A drone's satellite receiver, 50 mm across and 15 high, has a compass inside and must sit on the hub's axis, as far above the power leads as the roof allows. Measured from the hub plate's top at that axis, the roof's underside is 67.5 mm up. The flight controller stands below on soft mounts: its base is 78 mm in x and 102 in y, it sways a little, and its plugs reach 33 mm, with cables looping above them. The plate has M3 threads at x = ±48, y = ±41. We build 50 a year, and the stand must not disturb the compass.

The stand is a bridge over the flight controller. Its seat lies 48.5 mm above the plate, which puts the receiver's top 4 mm under the roof and leaves 12.5 mm above the plugs for cables.

Four 10 mm legs stand on the plate's threads, 4 mm outside the controller's base, so it can sway without touching. Two crossed bars, 8 x 3 mm, join them, and a disc with a 2 mm deep recess centres the receiver.

The legs are hollow down to a 3 mm foot. A short screw goes down inside each one, so its steel stays some 40 mm below the compass; a long screw from the top would bring steel up to the compass's own height.

PA12 is not magnetic, and printing makes the hollow legs in one piece with the bridge.

The model, in FreeCAD:

```python
"""Receiver stand. A bridge over the flight controller, screwed down through its hollow legs.

The origin lies on the hub's axis, 26.5 mm (HUB_OUT) below the plate's top.
"""

import math
import FreeCAD as App
import Part
from FreeCAD import Vector

CLEAR = {2.2: 2.6, 2.9: 3.4, 3: 3.4, 4: 4.5, 5: 5.5, 6: 6.6}
PLATE_T, HUB_GAP = 3, 47
HUB_OUT = HUB_GAP / 2 + PLATE_T
WELL_FLOOR = 3
GNSS_Z = 75
GNSS_D = 50
GNSS_LEGS = [(x, y) for x in (-48, 48) for y in (-41, 41)]
GNSS_LEG_D = 10
GNSS_DECK_T = 3

x, y = GNSS_LEGS[-1]
length, width = 2 * math.hypot(x, y), GNSS_LEG_D - 2
deck_z = GNSS_Z - GNSS_DECK_T

arm = Part.makeBox(length, width, GNSS_DECK_T, Vector(-length / 2, -width / 2, deck_z))
solids = [
    arm.rotated(Vector(0, 0, 0), Vector(0, 0, 1), side * math.degrees(math.atan2(y, x)))
    for side in (-1, 1)
]
solids.append(Part.makeCylinder(GNSS_D / 2 + 2, GNSS_DECK_T + 2, Vector(0, 0, deck_z)))
cuts = [Part.makeCylinder(GNSS_D / 2 + 0.3, 2, Vector(0, 0, GNSS_Z))]

for leg in GNSS_LEGS:
    foot = Vector(*leg, HUB_OUT)
    solids.append(Part.makeCylinder(GNSS_LEG_D / 2, GNSS_Z - HUB_OUT, foot))
    cuts.append(Part.makeCylinder(CLEAR[3] / 2, GNSS_Z - HUB_OUT, foot))
    cuts.append(Part.makeCylinder(6.5 / 2, GNSS_Z - HUB_OUT - WELL_FLOOR, foot + Vector(0, 0, WELL_FLOOR)))

stand = solids[0].multiFuse(solids[1:]).removeSplitter()
for tool in cuts:
    stand = stand.cut(tool)

result = stand.removeSplitter()
Part.show(result)
```
